Inside each prosthetic fingertip a hidden core carries the joint, and one pattern must serve four fingers whose tips end 37 to 45 mm from the joint. From the joint axis, X to the tip and Z to the back: two flanged bushes, 4.62 mm outside and 2.6 mm long with 0.4 mm flanges, run on the hinge pin between cheeks 9 mm apart, whose floor lies 8.2 mm behind the axis; a 2 mm pin at (2.92, −3.74) takes a link 2 mm thick with a 4.2 mm eye, which leaves rearward when the finger is straight and straight down, along −Z, when it is curled by 100°. The fingertip's body, about 14.6 × 13 mm outside, is fixed over the front; 59 N on its pad, up to 37 mm out, puts 760 N on the small pin, indoors, and 600 are needed a year.

The small pin presses on 5.5 mm of length, so 760 N gives 69 MPa of bearing. That calls for metal, and 7075-T6 is milled with its outline and both holes in one set-up, which keeps the two axes true.

The tongue is 8 mm wide. With two bush flanges it fills 8.8 of the 9 mm between the cheeks. A 2.6 mm radius round the small pin reaches 7.35 mm from the joint and clears the floor by 0.85 mm.

The link changes direction by about a right angle, so its 2.5 mm slot is open both to the rear and to the palm. It stops 0.4 mm above the joint axis, which leaves the back of the tongue whole.

Forward, a tapered tang ends at X = 20 mm and gives the body a long seat to bond to. At X = 10 mm it is 8 × 7 mm and sees 24 MPa.

The model, in CadQuery:

```python
"""Fingertip core."""

import math
import cadquery as cq

LEVER_R, LEVER_ANGLE = 4.75, -52  # the link's pin, from the joint axis
DOWEL_D = 2
DOWEL_TIGHT = 0.01  # of the reamed hole into which an m6 dowel is pressed
NOSE_W = 8
SLOT_W = 2.5
TONGUE_W = NOSE_W
TONGUE_R = 4.8
LEVER_EYE_R = 2.6
TONGUE_SLOT_END, TONGUE_SLOT_TOP, TANG_END, TANG_HEEL, TANG_R = 6, 0.4, (17.5, -0.3), (10, -1), 2.5
BUSH_D = 4.6
FAR = 120  # beyond any piece


def polar(r, angle, about=(0, 0)):
    return about[0] + r * math.cos(math.radians(angle)), about[1] + r * math.sin(math.radians(angle))


LEVER = polar(LEVER_R, LEVER_ANGLE)


def cross_hole(at, d):
    return cq.Workplane("XZ").moveTo(*at).circle(d / 2).extrude(FAR / 2, both=True)


def belt(a, ra, b, rb):
    """Two circles and what their outer tangents enclose."""
    turn, lean = math.degrees(math.atan2(b[1] - a[1], b[0] - a[0])), math.degrees(math.acos((ra - rb) / math.dist(a, b)))
    near, far = [polar(ra, turn + t, a) for t in (lean, 180, -lean)], [polar(rb, turn + t, b) for t in (-lean, 0, lean)]
    return (
        cq.Workplane("XZ")
        .moveTo(*near[0])
        .threePointArc(near[1], near[2])
        .lineTo(*far[0])
        .threePointArc(far[1], far[2])
        .close()
    )


def open_slot(end, width, top):
    """Round-ended slot that is open toward -X and -Z."""
    return cq.Workplane("XY", origin=(end - FAR / 2, 0, top)).slot2D(FAR, width).extrude(-FAR)


# Side view of a fingertip's core: tongue, lever and tapered tang.
core = (
    belt((0, 0), TONGUE_R, LEVER, LEVER_EYE_R).extrude(TONGUE_W / 2, both=True)
    .union(belt((0, 0), TONGUE_R, TANG_END, TANG_R).extrude(TONGUE_W / 2, both=True))
    .union(belt(LEVER, LEVER_EYE_R, TANG_HEEL, TANG_R).extrude(TONGUE_W / 2, both=True))
    .cut(open_slot(TONGUE_SLOT_END, SLOT_W, TONGUE_SLOT_TOP))
    .cut(cross_hole((0, 0), BUSH_D))
    .cut(cross_hole(LEVER, DOWEL_D - DOWEL_TIGHT))
)

result = core
```
